- Passes torque from a layshaft, through a gap in a round wall, to an internal ring gear in a robot joint.
- Datum: the floor it stands on, z = 0. A plate closes the space at z = 14.5. The part must locate itself between them.
- Bearing: drawn-cup needle bearing, 4 × 8 × 8 mm, centred at z = 6 and tight in this part, on a fixed 4 mm pin.
- Layshaft pinion: 12 teeth, module 0.7, 20°, shift +0.4, at 11.13 mm centres; teeth z = 1.8 to 10.2.
- Ring gear: 89 teeth, axis 24.5 mm away; teeth z = 2.5 to 10. It is slid on blind from above.
- The wall's gap is 16 mm wide.
- Above the ring gear's teeth, from z = 10.5 to 14, a plastic bearing ring turns about the ring gear's axis. Its bore is about 59.2 mm, and the part must stay inside it.
- Load: up to 450 N at the layshaft's mesh and 385 N at the ring gear's, both ways; up to 890 N on the bearing. Greased.
- 32 a year.

Both meshes fix the gear: 24.5 mm from the ring's axis leaves a 6.65 mm pitch radius, so 19 teeth of module 0.7. The 14.7 mm tip circle passes the 16 mm gap with 0.65 mm at each side.

Every tooth is loaded on both flanks in each turn, so the part is 16MnCr5, hobbed and case-hardened. The teeth are 8 mm wide, from z = 2 to 10, and lie right over the needle bearing. The resultant therefore passes close to the bearing's middle and hardly tips the gear. The bore is ground to 7.98 mm to grip the cup.

A 9.6 mm hub runs on past the teeth to a total length of 14.3 mm. Floor and plate then locate the gear with 0.2 mm of end play, without separate washers.

The upper ends of the teeth are tapered over 0.8 mm, so that the ring gear finds its way on.

CAD program (build123d, mm):

```python
"""Idler. Its lower end lies on z = 0, which is 0.1 above the floor, in the middle of the end play.

BASE_TOP, FLOOR_TOP and IDLER_Z count from 10.5 below the floor.
"""

import math
from typing import NamedTuple
from build123d import *

class Teeth(NamedTuple):
    module: float
    count: int
    shift: float = 0

    @property
    def pitch_r(self):
        return self.module * self.count / 2

    @property
    def tip_r(self):
        return self.pitch_r + self.module * (self.shift + 1)

    @property
    def root_r(self):
        return self.pitch_r + self.module * (self.shift - 1.25)


PLAY = 0.1
TIGHT = 0.02
EDGE = 0.3
BASE_TOP = 25
FLOOR_TOP = 10.5
IDLER = Teeth(0.7, 19)
PRESSURE_ANGLE = 20
BACKLASH = 0.04
ROOT_SPREAD = 0.3  # share of the tooth space that the feet of the teeth take
TOOTH_LEAD = 0.8  # on the upper ends of the teeth, which the ring gear meets first as it is slid on
IDLER_Z = 12.5
IDLER_W = 8
IDLER_HUB_D = 9.6
NEEDLE_BEARING = (4, 8, 8)  # HK0408


def polar(radius, angle):
    return (radius * math.cos(math.radians(angle)), radius * math.sin(math.radians(angle)))


UP = (Align.CENTER, Align.CENTER, Align.MIN)


def turned(profile):
    """A body of revolution about z from its (radius, z) corners."""
    with BuildPart() as body:
        with BuildSketch(Plane.XZ):
            Polygon(*profile, align=None)
        revolve(axis=Axis.Z)
    return body.part


def rims(part, diameter, z):
    """The circular edges of that diameter at that height."""
    return [e for e in part.edges().filter_by(GeomType.CIRCLE) if abs(2 * e.radius - diameter) < 0.01 and abs(e.arc_center.Z - z) < 0.01]


def tooth_half_angle(teeth, backlash, radius):
    """Half the angle that an involute tooth covers at a radius."""
    pressure = math.radians(PRESSURE_ANGLE)
    roll = math.acos(min(1, teeth.pitch_r * math.cos(pressure) / radius))
    at_pitch = (math.pi / 2 + 2 * teeth.shift * math.tan(pressure)) / teeth.count - backlash / (2 * teeth.pitch_r)
    return math.degrees(at_pitch + math.tan(pressure) - pressure - math.tan(roll) + roll)


def gear_sketch(teeth, backlash=BACKLASH, radii=None):
    """An involute gear with a tooth on +x."""
    root_r, tip_r = radii or (teeth.root_r, teeth.tip_r)
    foot_r = max(root_r, teeth.pitch_r * math.cos(math.radians(PRESSURE_ANGLE)))
    flank = [(r, tooth_half_angle(teeth, backlash, r)) for r in (foot_r, (foot_r + tip_r) / 2, tip_r)]
    foot, step = flank[0][1], 360 / teeth.count
    root = foot + ROOT_SPREAD * (step / 2 - foot) * (foot_r > root_r)
    with BuildSketch() as gear:
        with BuildLine():
            for k in range(teeth.count):
                for side in (-1, 1):
                    ThreePointArc(*[polar(r, k * step + side * half) for r, half in flank])
                    if foot_r > root_r:
                        Line(polar(root_r, k * step + side * root), polar(foot_r, k * step + side * foot))
                CenterArc((0, 0), tip_r, k * step - flank[2][1], 2 * flank[2][1])
                CenterArc((0, 0), root_r, k * step + root, step - 2 * root)
        make_face()
    return gear.sketch


LOW_SHOULDER = FLOOR_TOP + PLAY
MID_SHOULDER = BASE_TOP - PLAY
IDLER_L, IDLER_BORE = MID_SHOULDER - LOW_SHOULDER, NEEDLE_BEARING[1] - TIGHT

top = IDLER_Z + IDLER_W - LOW_SHOULDER
with BuildPart() as idler:
    Cylinder(IDLER_HUB_D / 2, IDLER_L, align=UP)
    extrude(Pos(0, 0, top) * gear_sketch(IDLER), amount=IDLER_W, dir=(0, 0, -1))
    add(turned([(IDLER.root_r - PLAY, top), (IDLER.tip_r + PLAY, top - TOOTH_LEAD), (IDLER.tip_r + PLAY, top)]), mode=Mode.SUBTRACT)
    Hole(IDLER_BORE / 2)
    chamfer(rims(idler, IDLER_BORE, IDLER_L), EDGE)

result = idler.part
```
